Behind the rear brush of a floor-scrubbing head, a plastic tray collects wet debris. The part needed here carries the tray, which slides in from the side.

Datum: lower front edge of the tray; y rearward, z up.

- Tray: 830 mm long; floor flat to y 83, then sloping to (106, 33), back upright to z 129.
- The tray drains through seven 7 mm holes at y 38, 100 mm apart, the middle one central.
- The head's sheet hood ends at y 109, its top at z 132.
- The head's end plates have inner faces 856 mm apart and end at y −3.
- The brush turns up to y −30.
- The floor is 30 mm below the tray at work.
- Load: 9 kg of debris and the tray, with jolts.
- Always wet, with alkaline detergent.
- 300 a year.

Constant wetness calls for stainless 304, and 30 mm of floor clearance for thin sheet. One 2 mm strip, laser-cut and folded, does the whole job and leaves 26 mm below it.

It hangs from the hood's rear edge, runs down behind the tray, follows the sloping corner and passes under the floor with 2 mm of play. In front it turns up by 22 mm. This lip keeps the tray from creeping into the brush, stiffens the free edge and meets the end plates, to which it is welded.

About 110 N acts 59 mm from the rear wall: 6.5 Nm over 856 mm of 2 mm sheet is 11 MPa, so jolts are no concern. Seven 14 mm holes lie under the tray's 7 mm drains, so water still falls through when the tray sits a little off its place.

CAD program (build123d, mm):

```python
"""Tray shelf. The tray's lower front edge, the brief's datum, lies here at y 1125, z 60; x is 0 at mid-length."""

import math
from build123d import *

DOWN = (0, 0, -1)
CUT = Mode.SUBTRACT


def outline(plane, points, r=0):
    """A closed sketch through points (u, v), or (u, v, corner radius); r rounds the other corners."""
    corners = []
    for before, here, after in zip(points[-1:] + points[:-1], points, points[1:] + points[:1]):
        p, radius = Vector(here[:2]), here[2] if len(here) > 2 else r
        a, b = (Vector(before[:2]) - p).normalized(), (Vector(after[:2]) - p).normalized()
        half = math.radians(a.get_angle(b)) / 2
        run = radius / math.tan(half)
        corners.append([p + a * run, p + (a + b).normalized() * (radius / math.sin(half) - radius), p + b * run] if radius else [p])
    edges = []
    for corner, following in zip(corners, corners[1:] + corners[:1]):
        if len(corner) == 3:
            edges.append(Edge.make_three_point_arc(*corner))
        if (following[0] - corner[-1]).length > 1e-6:
            edges.append(Edge.make_line(corner[-1], following[0]))
    return plane * Face(Wire(edges))


def prism(plane, start, end, points, r=0, mode=Mode.ADD):
    """Extrudes a sketch from start to end along its plane's normal."""
    return extrude(outline(plane.offset(start), points, r), end - start, dir=plane.z_dir, mode=mode)


def across(x0, x1, points, r=0, mode=Mode.ADD):
    """Extrudes a side view (y, z)."""
    return prism(Plane.YZ, x0, x1, points, r, mode)


def rod(d, z0, z1, mode=Mode.ADD):
    """A cylinder along z, at each of the current locations."""
    with Locations((0, 0, (z0 + z1) / 2)):
        return Cylinder(d / 2, abs(z1 - z0), mode=mode)


def drill(sites, d, depth=30, start=1):
    """Holes that begin just above each site and go against its z."""
    with Locations(*sites):
        rod(d, start, -depth, CUT)


def shifted(points, by, closed=True):
    """The outline with each edge moved to its left, by one distance or by one for each edge."""
    ends = [Vector(p[:2]) for p in points]
    pairs = list(zip(ends, ends[1:] + ends[:1] if closed else ends[1:]))
    lines = [(n := Vector(a.Y - b.Y, b.X - a.X).normalized(), n.dot(a) + d) for (a, b), d in zip(pairs, by if isinstance(by, list) else [by] * len(pairs))]
    meet = lambda m, c, n, d: ((c * n.Y - d * m.Y) / (m.X * n.Y - m.Y * n.X), (d * m.X - c * n.X) / (m.X * n.Y - m.Y * n.X))
    if closed:
        return [meet(*a, *b) for a, b in zip(lines[-1:] + lines, lines)]
    first, last = ends[0] + lines[0][0] * by, ends[-1] + lines[-1][0] * by
    return [(first.X, first.Y), *(meet(*a, *b) for a, b in zip(lines, lines[1:])), (last.X, last.Y)]


def folded(path, t, r=None):
    """The section of a bent sheet whose metal lies left of the path; the inside radius is a corner's own third size, r, or 1.25 t."""
    radii, other = [p[2] if len(p) > 2 else r or 1.25 * t for p in path[1:-1]], shifted(path, t, closed=False)
    lefts = [(b[0] - a[0]) * (c[1] - b[1]) > (b[1] - a[1]) * (c[0] - b[0]) for a, b, c in zip(path, path[1:], path[2:])]
    near = [path[0], *((*p[:2], r + t * left) for p, r, left in zip(path[1:], radii, lefts)), path[-1]]
    far = [other[0], *((*p, r + t * (not left)) for p, r, left in zip(other[1:], radii, lefts)), other[-1]]
    return near + far[::-1]


def site(point, way, x_dir=None):
    """A place whose z points the given way; for a screw, out of the face under its head."""
    return (Plane(point, x_dir, way) if x_dir else Plane(origin=point, z_dir=way)).location


def sunk(sites, depth):
    return [s * Pos(0, 0, -depth) for s in sites]


PANEL_T = 3
HOOD_X = 428
HOOD_Z = 192
STRAP_T = 2
TRAY_LINE = [(1125, 60), (1208, 60), (1231, 93), (1231, HOOD_Z - PANEL_T), (1125, HOOD_Z - PANEL_T)]
TRAY_DRAINS = [site((x, 1163, TRAY_LINE[0][1]), DOWN) for x in range(-300, 301, 100)]

front, bottom, knee, back, top = TRAY_LINE[0][0] - 3, TRAY_LINE[0][1] - 2, TRAY_LINE[1][0] + 2, TRAY_LINE[2][0] + 3, HOOD_Z
with BuildPart() as p:
    across(-HOOD_X, HOOD_X, folded([(back, top), (back, TRAY_LINE[2][1] - 1), (knee, bottom), (front, bottom), (front, bottom + 22)], STRAP_T))
    drill(sunk(TRAY_DRAINS, -5), 14, 5)

result = p.part
```
